The guide of a crane's mast hangs under the trolley; design the piece that joins the two.

The centre of the mast is the datum. The trolley offers eight M24 bolts, at 150 and 440 mm either way along the row and 375 mm either way across it. Below, four guide walls are welded on. The side walls' inner faces are 505 mm either way along the row. The front and rear walls' inner faces are 305 mm either way across it, and the rear wall is 6 mm thick. The mast, 1,000 x 600 mm with square corners, slides through.

Crane starts pull on a bolt with up to 18 kN. In an overrun, the mast's 1,080 mm wide cap lands on top with 78 kN. Make it for two cranes a year.

A flat ring does all of this. Its window is 1,010 x 610 mm, in line with the inside of the walls, so the mast has 5 mm all round. The window's corners are only 5 mm in radius, because the mast's corners are square. The cap is wider than the window and finds 35 mm of steel at each end.

The bolts stand outside the walls and try to bend the ring. From bolt to rear wall is 64 mm. If 200 mm of plate helps each bolt, 20 mm thickness gives 18,000 x 64 / 13,300 = 87 MPa. S355 takes that easily.

Outside it measures 1,160 x 840 mm, which leaves 45 mm from the bolt rows to the long edges. The holes are 26 mm.

The ring is laser-cut in one piece, so its corners need no welds. Its edges are broken, and it is painted once the walls are on.

The part in build123d (millimetres):

```python
"""Yoke flange. Bolts to the crane's trolley with eight M24."""

from build123d import *

MAST_W = 1000
MAST_D = 600
YOKE_GAP = 5
YOKE_X, YOKE_Y = MAST_W / 2 + YOKE_GAP, MAST_D / 2 + YOKE_GAP
YOKE_FLANGE = (1160, 840, 20)
YOKE_BOLTS = [(s * x, y) for s in (-1, 1) for x in (150, 440) for y in (-375, 375)]  # M24, upright, clear of the mast and its cap


def flat(length, width, thickness, radius=0, holes=()):
    """A rectangular plate on z = 0, with holes (x, y, diameter)."""
    with BuildPart() as plate:
        with BuildSketch():
            RectangleRounded(length, width, radius) if radius else Rectangle(length, width)
            for d in {h[2] for h in holes}:
                with Locations(*[h[:2] for h in holes if h[2] == d]):
                    Circle(d / 2, mode=Mode.SUBTRACT)
        extrude(amount=thickness)
    return plate.part


def window_plate(length, width, thickness, window, radius, corner=0):
    with BuildPart() as plate:
        add(flat(length, width, thickness, corner))
        with BuildSketch():
            RectangleRounded(*window, radius)
        extrude(amount=thickness, mode=Mode.SUBTRACT)
    return plate.part


def yoke_ring(length, width, thickness):
    return window_plate(length, width, thickness, (2 * YOKE_X, 2 * YOKE_Y), YOKE_GAP, 30)


with BuildPart() as flange:
    add(yoke_ring(*YOKE_FLANGE))
    with Locations(*YOKE_BOLTS):
        Hole(26 / 2)

result = flange.part
```
